A control box of 2 mm sheet on a rail cart is open at the front. Its mouth needs a rigid face against which a removable cover can seal.

With x across and y up from the middle of the mouth:
- the box measures 590 x 310 mm outside;
- the cover reaches from y = -155 to +170 mm and has holes for M6 screws at x = ±102 and ±306 mm, y = -146.5 and +161.5 mm;
- a foam strip 17 mm wide and 6 mm thick lies between them all round and is squeezed to 4 mm;
- a plate of 560 x 230 mm, centred at y = -21 mm, goes in and out through the mouth with its devices mounted;
- frame walls stand at x = ±320 mm.

The floor round the cart is washed. The cover comes off often. 50 a year.

Sheet edges of 2 mm can neither hold threads nor carry foam, so a flat frame is welded to the mouth. It is one piece, laser-cut from 6 mm S235: without corner joints there is no step for water to pass. Six millimetres also gives each M6 thread a full diameter of length.

Outside it measures 636 x 325 mm, which is 2 mm clear of the walls on each side. The upper and lower bars are 17 mm wide, the same as the foam, with the threads along their middle. The end bars are 33 mm wide, as they reach from the outer screws inward over the box's end walls.

The two lower threads at x = ±102 mm open into the box, 6.5 mm above its floor. With plain screws the mouth would not be tight there: wash water that gets under a screw's head could creep along the thread, past the foam. So the cover is screwed on with M6 sealing washers, 11 mm across and 1 mm thick, with a bonded rubber lip. They go under all eight heads, so that none is put back without. Washer, cover, squeezed foam and frame take 1 + 3 + 4 + 6 = 14 mm, so M6 x 16 screws still fill the whole thread.

The opening is 570 x 291 mm. The device plate passes with 5 mm at each end and 2 mm below. The frame is powder coated with the box.

The model, in CadQuery:

```python
"""Box frame. x counts from the middle of the mouth, y from the rail top, 217 mm below that middle; the back at z = 0 is welded to the box."""

import cadquery as cq

HEIGHT = 470
DECK_T = 12
BAND = (70, 40, 5)  # channel: height, flange, wall
UNDER_DECK = HEIGHT - DECK_T
UNDER_BAND = UNDER_DECK - BAND[0]
PANEL_TOP = UNDER_BAND - 1
COVER_Z = (62, PANEL_TOP)
BOX_FRAME = (636, 17, 6)
PLATE = (560, 230)
SIGNS = (1, -1)
COVER_MID, COVER_H = sum(COVER_Z) / 2, COVER_Z[1] - COVER_Z[0]
COVER_SCREWS = [(y, COVER_MID + s * (COVER_H - BOX_FRAME[1]) / 2) for y in range(-306, 307, 204) for s in SIGNS]
length = BOX_FRAME[0]
opening = PLATE[0] + 10
thickness = BOX_FRAME[2]
hole = 6  # M6; two of the lower ones open into the box, so the screws have sealing washers

window = (
    cq.Workplane("XY", origin=(0, COVER_MID, 0))
    .rect(opening, COVER_H - 2 * BOX_FRAME[1])
    .extrude(thickness)
    .edges("|Z")
    .fillet(3)
)

result = (
    cq.Workplane("XY", origin=(0, COVER_MID, 0))
    .rect(length, COVER_H)
    .extrude(thickness)
    .edges("|Z")
    .fillet(4)
    .cut(window)
    .faces(">Z")
    .workplane(origin=(0, 0, thickness))
    .pushPoints(COVER_SCREWS)
    .hole(hole)
)
```
